On this forklift the left side plate of the frame is a removable gate, 10 mm thick and left unpainted where it bolts on, and it carries load when it is on. We need the piece that it bolts to at two places along the step: 400 pieces a year. Each stands inside a welded box, between a bottom and a top plate 214 mm apart, with its outer face flush with the box's edge. Three M20 x 40 bolts of class 10.9 come through the gate at 27, 107 and 187 mm above the bottom plate. The joint must not slip: the worst bolt is asked to hold 18 kN along the face when the truck is about to tip. The gate comes off at every battery change.

The joint holds by friction, so what counts is a thread that takes full bolt tension many times over, and a flat face. A class 10.9 M20 pulls with roughly 170 kN; at a friction of 0.3 on bare steel that grips with about 50 kN, against 18 asked.

The post is 40 mm square S355 bar, sawn to 214 mm so that it reaches both box plates and is welded to them. The M20 threads run right through. Past the 10 mm gate the bolts engage 30 mm, one and a half diameters, and in an open hole dirt is pushed through instead of packing at the end. The bar leaves 10 mm of steel on each side of a thread.

Sawing and one tapping jig are all it needs. The outer face is masked when the frame is painted, since paint would creep and let the bolts go slack.

The model, in OpenSCAD:

```openscad
// Gate post. z is the height above the ground; the box's bottom plate ends at z = 213, where the post begins.

$fn = 96;

BELLY_Z = 205;
STEP_Z = 440;
FENDER_T = 5;
GATE_POST = 40;
GATE_BOLT_Z = [240, 320, 400];  // the left side plate comes off, and the battery is drawn out sideways
STEP_T = 8;
STEP_BOX_Z = [BELLY_Z + STEP_T, STEP_Z - FENDER_T - STEP_T];
BOLT_HOLE_D = 20;
eps = 0.01;

module flat_bar(w, h, z0, z1) {
    translate([-w / 2, -h / 2, z0])
        cube([w, h, z1 - z0]);
}

difference() {
    flat_bar(GATE_POST, GATE_POST, STEP_BOX_Z[0], STEP_BOX_Z[1]);
    for (z = GATE_BOLT_Z)
        translate([0, 0, z])
            rotate([0, 90, 0])
                cylinder(d = BOLT_HOLE_D, h = GATE_POST + 2 * eps, center = true);
}
```
